A push rod has to carry a thin trip rod along beside it, so that switches see where it is. Design the link between them. It is clamped flat between the push rod's end, 42 mm across, and a round nut of 60 mm. An M34 stud goes through the middle.

The trip rod's M12 stud stands 115 mm from that axis, parallel to it, with a 24 mm washer above and below the link. The nuts behind the washers are locked on the stud so that the link keeps 0.3 mm of play between them. The push rod can twist slightly, which moves this point 1.1 mm to each side, and that must not bend the trip rod. Along the axis the link passes on 20 N both ways, and the switching point should not shift noticeably. Open air, rain and dust. Yearly need: 300.

All the interfaces lie in one plane, so a flat laser-cut plate is enough. It is 6 mm S235, zinc-plated against rain.

The clamped end is a 58 mm disc with a 34.5 mm hole, just inside the nut's edge. From there the arm tapers to 26 mm at its tip, 130 mm from the axis. With 20 N at 85 mm from the nut's edge, the stress is 20 × 85 / 193 = 9 MPa and the tip gives about 0.04 mm, which no switch will notice.

The stud sits in an opening 16 mm wide and 18 mm long. That leaves 2 mm at each side, more than the 1.1 mm the rod can twist, and 3 mm lengthwise for tolerances. The washers still cover the opening and are not drawn tight, so the link moves the stud up and down without pressing it sideways. Their play can shift a switching point by up to 0.3 mm, which is little on a rod that travels 450 mm.

The part in CadQuery (millimetres):

```python
"""Drive arm."""

import cadquery as cq

HEAD_THREAD = 34
ARM_T = 6
ARM_W = 26
ARM_ROOT_W = 34
HEAD_D = 60
TRIP_R = 115
STUD_FLOAT = 2

blade = (
    cq.Workplane("XY")
    .polyline([
        (0, -ARM_ROOT_W / 2),
        (TRIP_R + 15, -ARM_W / 2),
        (TRIP_R + 15, ARM_W / 2),
        (0, ARM_ROOT_W / 2),
    ])
    .close()
    .extrude(ARM_T)
)

arm = cq.Workplane("XY").circle(HEAD_D / 2 - 1).extrude(ARM_T).union(blade)
arm = arm.edges("|Z").edges("<X").fillet(8)
arm = arm.edges("|Z").edges(">X").fillet(3)
arm = (
    arm.faces(">Z")
    .workplane(origin=(0, 0, 0))
    .pushPoints([(TRIP_R, 0)])  # the M12 stud floats in it
    .slot2D(2 + 12 + 2 * STUD_FLOAT, 12 + 2 * STUD_FLOAT)
    .cutThruAll()
)
arm = (
    arm.faces(">Z")
    .workplane(origin=(0, 0, 0))
    .hole(HEAD_THREAD + 0.5)
)

result = arm
```
